Each wing's main spar has a knee, where a straight box meets one swept forward by 19.5 degrees in plan. Design the piece that joins them from inside.

Datum: the point where the two axes cross. The inboard box is 48 mm wide and 68 high inside, and ends 14 mm before the datum. The outboard box is 54 wide and 64 high inside, and starts 14 mm after it. An M12 bolt crosses each box horizontally, 89 mm from the datum along its axis. The boxes are also glued on, and must slide over without scraping the glue away.

Bending at the knee reaches 3.6 kN m on the inboard side and 3.1 on the outboard. The joint is never taken apart. Weight matters. We need 12 a year.

Two boxes of different size meet at an angle, which rules out a length of bar. I mill the piece from 7075 in two set-ups, then bore and cross-drill it.

The arms are 47.8 x 67.8 and 53.8 x 63.8 mm, which leaves 0.1 mm for glue on each face. Those are for boxes of nominal size, and the model still has them. Extruded boxes vary by more than 0.1 mm, so I gauge each one first and mill its arm to suit. Each reaches 150 mm into its box, with the bolt at mid-length. The last 3 mm of each arm slope in by 1 mm at both sides, top and bottom, so the box starts easily and doesn't wipe the glue off. Square edges would have only 0.1 mm of room and scrape the glue away.

Metal near the axis does little in bending, so the arms are bored from their ends, 40 and 44 mm wide and 130 deep. The knee itself stays solid. The inboard arm keeps a modulus of 32,900 mm³, so 3.6 kN m gives 109 MPa. The outboard arm sees about 101. Both are far below what 7075 bears.

The part in CadQuery (millimetres):

```python
"""Knee spigot. Bonded into two boxes of the main spar, with a bolt through each."""

import math
import cadquery as cq

BOND, SLIP = 0.1, 0.2  # glue line; a window is this much larger than what is bonded in it
SPAR_SWEEP = 19.5
CENTRE_SPAR, ROOT_SPAR, TIP_SPAR = (60, 80, 6), (60, 70, 3), (60, 40, 3)  # box sections: width, height, wall
SPIGOTS = {"knee": (CENTRE_SPAR, ROOT_SPAR, SPAR_SWEEP, 14, 150, (40, 44)), "step": (ROOT_SPAR, TIP_SPAR, 0, 0.5, 100, (44, 25))}
SPIGOT_LEAD_IN = 3
CLEARANCE = {3: 3.4, 4: 4.5, 6: 6.6, 8: 8.4, 10: 10.5, 12: 12.5}


def sin(degrees):
    return math.sin(math.radians(degrees))


def cos(degrees):
    return math.cos(math.radians(degrees))


def tan(degrees):
    return math.tan(math.radians(degrees))


def spigot_bolt(name):
    """From a spigot's middle to the bolt in each arm."""
    _, _, _, gap, arm, _ = SPIGOTS[name]
    return round(gap + arm / 2)


def spigot_outline(name):
    """The plan of a spigot: one arm along -x and the other swept forward, each with a lead-in, and a glue line narrower than the gauged inside of its box."""
    inner, outer, sweep, gap, arm, _ = SPIGOTS[name]
    a, b = (box[0] / 2 - box[2] - BOND for box in (inner, outer))
    edge = [(gap, 0), (gap + arm - SPIGOT_LEAD_IN, 0), (gap + arm, SPIGOT_LEAD_IN / 3)]
    sides = []
    for k in (-1, 1):
        straight = [(-along, k * (a - less)) for along, less in edge[::-1]]
        swept = [(along, k * (b - less)) for along, less in edge]
        sides.append(straight + [(x * cos(sweep) - y * sin(sweep), x * sin(sweep) + y * cos(sweep)) for x, y in swept])
    return sides[0] + sides[1][::-1]


def spigot_heights(name):
    return [box[1] - 2 * box[2] - SLIP for box in SPIGOTS[name][:2]]


name = "knee"

_, _, sweep, gap, arm, bores = SPIGOTS[name]
tall, low = spigot_heights(name)
end = gap + arm
axis = (0, 0, 0), (0, 0, 1)

spigot = cq.Workplane("XY").polyline(spigot_outline(name)).close().extrude(tall / 2, both=True)

for k in (1, -1):
    step = cq.Workplane("XY").box(2 * arm, 200, tall).translate((end, 0, k * (low + tall) / 2))
    spigot = spigot.cut(step.rotate(*axis, sweep))

for turn, height, bore in ((180, tall, bores[0]), (sweep, low, bores[1])):
    # the lead-in at top and bottom slopes as it does on the sides
    run, rise = SPIGOT_LEAD_IN, SPIGOT_LEAD_IN / 3
    for k in (1, -1):
        wedge = (
            cq.Workplane("XZ")
            .polyline([
                (end - 2 * run, k * (height / 2 + rise)),
                (end + run, k * (height / 2 - 2 * rise)),
                (end + run, k * (height / 2 + rise)),
            ])
            .close()
            .extrude(100, both=True)
        )
        spigot = spigot.cut(wedge.rotate(*axis, turn))

    drilling = (
        cq.Workplane("XZ")
        .polyline([
            (end, 0),
            (end, bore / 2),
            (end - (arm - 20), bore / 2),
            (end - (arm - 20 + bore / 2 / tan(59)), 0),
        ])
        .close()
        .revolve(360, (0, 0, 0), (1, 0, 0))
    )
    spigot = spigot.cut(drilling.rotate(*axis, turn))

    bolt = cq.Workplane("XZ").center(spigot_bolt(name), 0).circle(CLEARANCE[12] / 2).extrude(40, both=True)
    spigot = spigot.cut(bolt.rotate(*axis, turn))

result = spigot
```
